Rotor shake at 133 Hz must not reach a small camera. The camera hangs below a deck on four of these, and the suspended mass is 12 g in all.

The deck and the camera's bracket are both 1.1 mm thick, and their facing surfaces are 3.8 mm apart. The deck has a round 2.8 mm hole, entered from below. The bracket's 2.8 mm hole is open at one edge through a 2.2 mm throat. There is 4 mm of free height above the deck and 1.2 mm below the bracket. The mounts stand in two rows of two, 9 mm apart fore and aft and 15 mm across. With the camera level, the suspended weight is centred about 4 mm ahead of the front row and 11 mm below the mounts' middle. When the camera tilts to look straight down, that centre moves about 4.5 mm back and 4.5 mm lower.

I'd like every natural frequency of the camera at or below about 65 Hz, with no visible sag. Fitting is by hand, without tools or glue, and the mount mustn't pull out in a rough landing. Temperatures run from 0 to 40 °C. Build rate: 400,000 a year.

With 12 g on four mounts, 65 Hz allows 0.5 N/mm each. A solid rubber post in a 3.8 mm gap would be far stiffer, so this is a hollow bulb, 6.6 mm across with a 0.5 mm wall. In 30 Shore A silicone I estimate 0.4 N/mm along its axis and 0.14 across, which would put a centrally hung camera near 60 Hz up and down and 35 Hz sideways. But with the rows where the brief has them, the weight hangs 8.5 mm ahead of the mounts' middle and 11 mm below it, so bouncing, nodding and fore-and-aft sway combine. With a radius of gyration near 9 mm, I put the fastest of the three combined motions at about 90 Hz. That would miss the 65 Hz. Shared evenly, the weight would make 0.03 N / 0.4 = 0.07 mm of sag. But with the weight 4 mm ahead of the front row, that row carries 0.12 N x 13 / 9 = 0.17 N and sags 0.22 mm, while the rear row rises 0.07 mm. At the camera's face, 18 mm ahead of the front row, this makes about 0.8 mm, which is visible.

In those places the mounts would miss both needs. So I've asked the designers of deck and bracket to move the holes about 8.5 mm forward, so that the level camera's weight hangs midway between the rows. The deck has to be flat, at the same height and free of air slots within 4 mm of each hole's middle. The bracket has to be longer to carry the mounts, with each hole still open to an edge through its throat. The camera's fastest motion then comes down to about 60 Hz. But when the camera looks straight down, the weight lies 4.5 mm behind the middle and about 15 mm below it, and the same sum gives about 80 Hz. So I've chosen a softer silicone too, of 20 Shore A. In this I expect 0.26 N/mm along the axis and 0.09 across, which makes 80 Hz x √(0.26 / 0.4) = 65 Hz looking down, and 0.03 N / 0.26 = 0.12 mm of even sag when level. The softer silicone can't stand in for the move: alone it would leave about 73 Hz and 1.2 mm of droop with the camera level. All these frequencies need a shake test.

Looking down, the weight lies right under the rear row, which carries all 0.12 N and sags 0.12 / 0.52 = 0.23 mm, while the front row doesn't sag. That tips the camera by about 1.5°, and I can't promise that it won't show. So the sag must be tested too, with the camera level and looking down. The gap and the holes keep their sizes, so the damper's shape suits the new places.

Each end has a 2.8 mm neck, 1.1 mm long, and a 4 mm head. The upper end is solid, with a tapered head and a thin tail to pull it through the deck. The tail ends 3.8 mm above the deck. The lower neck is hollow, so it squeezes through the bracket's throat, and its head is only 0.9 mm high. I haven't shown that the heads hold in a rough landing: that needs a pull test in the softer silicone, above all of the hollow lower end, which gives way more easily.

The open lower end also lets the core pin out: silicone stretches enough for the bulb to be blown off it.

The model, in CadQuery:

```python
"""Damper, moulded in 20 Shore A silicone."""

import cadquery as cq

WALL = 1.1
DECK_Z = 32.5  # top of the deck
TILT_Z = 17.6
BRACKET_TOP = 10
DAMPER_D, DAMPER_WALL, DAMPER_SHOULDER, DAMPER_NECK, DAMPER_HEAD, DAMPER_HEAD_T = 6.6, 0.5, 3.8, 2.8, 4, 0.9
DAMPER_TAIL = (1.4, 2.9)


def damper_gap():
    return DECK_Z - WALL - TILT_Z - BRACKET_TOP


def make_damper():
    """A thin bulb with a neck and a head at each end, open below."""
    a, bulb, shoulder, neck, head, tail = damper_gap() / 2, DAMPER_D / 2, DAMPER_SHOULDER / 2, DAMPER_NECK / 2, DAMPER_HEAD / 2, DAMPER_TAIL[0] / 2
    b, c, inner = a + WALL, a + WALL + DAMPER_HEAD_T, a - DAMPER_WALL
    return (
        cq.Workplane("XZ")
        .moveTo(shoulder, a)
        .lineTo(neck, a)
        .lineTo(neck, b)
        .lineTo(head, b)
        .lineTo(tail, c + 0.6)
        .lineTo(tail, c + DAMPER_TAIL[1])
        .lineTo(0, c + DAMPER_TAIL[1])
        .lineTo(0, inner)
        .lineTo(shoulder - 0.1, inner)
        .threePointArc((bulb - DAMPER_WALL, 0), (shoulder - 0.1, -inner))
        .lineTo(neck - DAMPER_WALL, -inner)
        .lineTo(neck - DAMPER_WALL, -c)
        .lineTo(head - 0.3, -c)
        .lineTo(head, -b)
        .lineTo(neck, -b)
        .lineTo(neck, -a)
        .lineTo(shoulder, -a)
        .threePointArc((bulb, 0), (shoulder, a))
        .close()
        .revolve(360, (0, 0, 0), (0, 1, 0))
    )


result = make_damper()
```
